A sprung arm presses a robot's drive wheel to the floor; it has two equal side plates, which makes 2,000 a year. Heights are from the floor, distances back from the axle. The plates sit on an axle block whose top is at 102.5 mm and whose rear face is at 25 mm. They hold a 24 mm pivot hub at 143 mm, 82 mm high, and an 8 mm strut pin at 26 mm, 186 mm high. Webs 19 mm wide and 3 mm thick join them above and below between block and hub. The strut pushes the pin forward with up to 275 N. The wheel, 72 mm to one side, carries up to 590 N. A 25 mm buffer waits at 63 mm, 100.5 mm above the floor, and needs a flat landing.

Three fixed points set the form: block, pivot and a strut pin high above the axle. A bell crank in one flat piece joins them, laser-cut from 3 mm S355.

The rear limb is 36 mm high, from 64 to 100 mm, centred on the pivot. Its top edge stays straight under the buffer, with a gap of 0.5 mm. The wheel's offset twists the arm with 590 × 0.072 = 42 N m. With the webs, the plates close a box of 22 × 33 mm between wall middles, and the shear is 42,000 / (2 × 726 × 3) = 10 MPa. That leaves room for knocks on sills.

The upright widens from the strut pin down to the block, as its bending moment grows. A step in the lower edge sits on the block's top and against its rear face, which locates the plate for welding. The pin holes are reamed in line afterwards. Cut at their finished 8 mm, they would leave the reamer nothing, so the laser cuts them at 7.5 mm.

CAD program (CadQuery, mm):

```python
"""Arm cheek, drawn in the side view: x runs back from the axle, y up from the floor, and z through the plate."""

import cadquery as cq

MID_POST = (202, 143)
WHEEL_D = 140
AXLE_FLATS = 16
PIVOT = (MID_POST[1], 82)
ROD_EYE = (26, 186)
ARM_T = 3
ARM_H = 36
HUB_D = 24
BLOCK_L = 50
BLOCK_H = 40
CLAMP_GAP = 0.5
EYE_PIN_D = 8
REAM_STOCK = 0.5  # on the diameter of the strut pin's hole, reamed in line once the arm is welded
AXLE_Z = WHEEL_D / 2
BLOCK_Z, ARM_BOTTOM, ARM_TOP = AXLE_Z - AXLE_FLATS / 2 + CLAMP_GAP, PIVOT[1] - ARM_H / 2, PIVOT[1] + ARM_H / 2
BLOCK_TOP = BLOCK_Z + BLOCK_H


def make_arm_cheek():
    nose, heel, tail, upright, top = 4 - BLOCK_L / 2, BLOCK_L / 2, PIVOT[0] + ARM_H / 2, ROD_EYE[0] + 11, ROD_EYE[1] + 14
    outline = [
        (nose, BLOCK_TOP),
        (heel, BLOCK_TOP),
        (heel, ARM_BOTTOM),
        (tail, ARM_BOTTOM),
        (tail, ARM_TOP),
        (upright, ARM_TOP),
        (upright, top),
        (ROD_EYE[0] - 12, top),
    ]
    cheek = (
        cq.Workplane("XY")
        .polyline(outline)
        .close()
        .extrude(ARM_T)
        .edges("|Z and >X")
        .fillet(16)
        .edges("|Z and >Y")
        .fillet(8)
        .edges(cq.selectors.NearestToPointSelector((upright, ARM_TOP, ARM_T / 2)))
        .fillet(12)
    )
    return (
        cheek.faces(">Z")
        .workplane(origin=(0, 0, 0))
        .pushPoints([PIVOT])
        .hole(HUB_D + 0.2)
        .pushPoints([ROD_EYE])
        .hole(EYE_PIN_D - REAM_STOCK)
    )


result = make_arm_cheek()
```
